Stones and swinging steel plates can strike the two gripping hoses where they enter the rotator of an excavator grab, so a cover has to take those knocks. It mounts on a flat seat, 51 to 71 mm from the rotator's axis and 48 mm wide, with two M6 threads 61 mm out and 10 mm to either side of the middle; the two ports lie 23 mm below that seat, on a 79 mm radius at 15° to either side, and their hoses hang down. These ports point straight out from the axis, and each takes a banjo like those on the grab's cylinder: 22 mm across, and 32 mm tall with its bolt, whose head is 19 mm across. Two more ports at 45° must stay open to a spanner. The yearly need is 60.

At 60 a year a pressing tool makes no sense, so this is one laser-cut blank of 4.76 mm S355 with three bends.

A flat tongue lies on the seat and takes the two M6 screws in 6.6 mm holes. Beyond the seat the roof falls at 32° and ends about 165 mm from the axis, so it covers the hoses where they turn down. Two sides are folded down by 90°. They shield the hoses from the flanks and stiffen the roof, which otherwise would be a plain cantilevered strip.

The guard is 90 mm wide. The ports it covers are 20 mm off the middle, but their banjos lean outward: 27 mm out from the port, the eye's rim is 106 × sin 15° + 11 × cos 15° = 38.1 mm off the middle, and the side's inner face is 40.2 mm off. A guard 84 mm wide would run 0.8 mm into the banjos at its sides, and a roof whose bend started 82 mm from the axis would run 0.4 mm into their bolts' heads. So the bend starts at 87 mm; that leaves about 2 mm at both places. The other two ports are 56 mm off, which leaves their centres 11 mm outside its flanks. The sides are deepest part of the way along and taper toward both ends. All bends have an inner radius of 7 mm.

CAD program (CadQuery, mm):

```python
"""Hose guard."""

import cadquery as cq

T5 = 4.76
SIDES = (-1, 1)
HOOD_SCREW = (61, 10)
HOOD_START, HOOD_BEND_AT, HOOD_SLOPE, HOOD_L, HOOD_W, HOOD_R = 52, 87, 32, 88, 90, 7  # its bend and width leave 2 round the banjos on the ports
HOOD_SIDE = [(8, 0), (37, 45), (HOOD_L, 15), (HOOD_L, 0)]  # along the roof, down from its bend

half = HOOD_W / 2 - HOOD_R - T5
side_start = HOOD_SIDE[0][0]

# The hood is drawn level, then turned down about the axis of its bend
channel = (
    cq.Workplane("YZ", origin=(HOOD_BEND_AT + side_start, 0, 0))
    .moveTo(-HOOD_W / 2, -HOOD_L)
    .vLineTo(-HOOD_R)
    .tangentArcPoint((-half, T5), relative=False)
    .hLineTo(half)
    .tangentArcPoint((HOOD_W / 2, -HOOD_R), relative=False)
    .vLineTo(-HOOD_L)
    .hLineTo(half + HOOD_R)
    .vLineTo(-HOOD_R)
    .tangentArcPoint((half, 0), relative=False)
    .hLineTo(-half)
    .tangentArcPoint((-half - HOOD_R, -HOOD_R), relative=False)
    .vLineTo(-HOOD_L)
    .close()
    .extrude(HOOD_L - side_start)
)
outline = (
    cq.Workplane("XZ", origin=(HOOD_BEND_AT, 0, 0))
    .polyline([(side_start, T5), *[(x, -HOOD_R - down) for x, down in HOOD_SIDE], (HOOD_L, T5)])
    .close()
    .extrude(HOOD_W, both=True)
)
hood = (
    cq.Workplane("XY", origin=(HOOD_BEND_AT, 0, 0))
    .box(side_start, 2 * half, T5, centered=(False, True, False))
    .union(channel.intersect(outline))
    .rotate((HOOD_BEND_AT, 0, -HOOD_R), (HOOD_BEND_AT, 1, -HOOD_R), HOOD_SLOPE)
)

bend = (
    cq.Workplane("YZ", origin=(HOOD_BEND_AT, 0, 0))
    .moveTo(0, T5 / 2)
    .rect(2 * half, T5)
    .revolve(HOOD_SLOPE, (0, -HOOD_R, 0), (1, -HOOD_R, 0))
)

guard = (
    cq.Workplane("XY", origin=(HOOD_START, 0, 0))
    .box(HOOD_BEND_AT - HOOD_START, 2 * half, T5, centered=(False, True, False))
    .union(bend)
    .union(hood)
    .faces(">Z")
    .workplane(origin=(0, 0, 0))
    .pushPoints([(HOOD_SCREW[0], s * HOOD_SCREW[1]) for s in SIDES])
    .hole(6.6)
)

result = guard
```
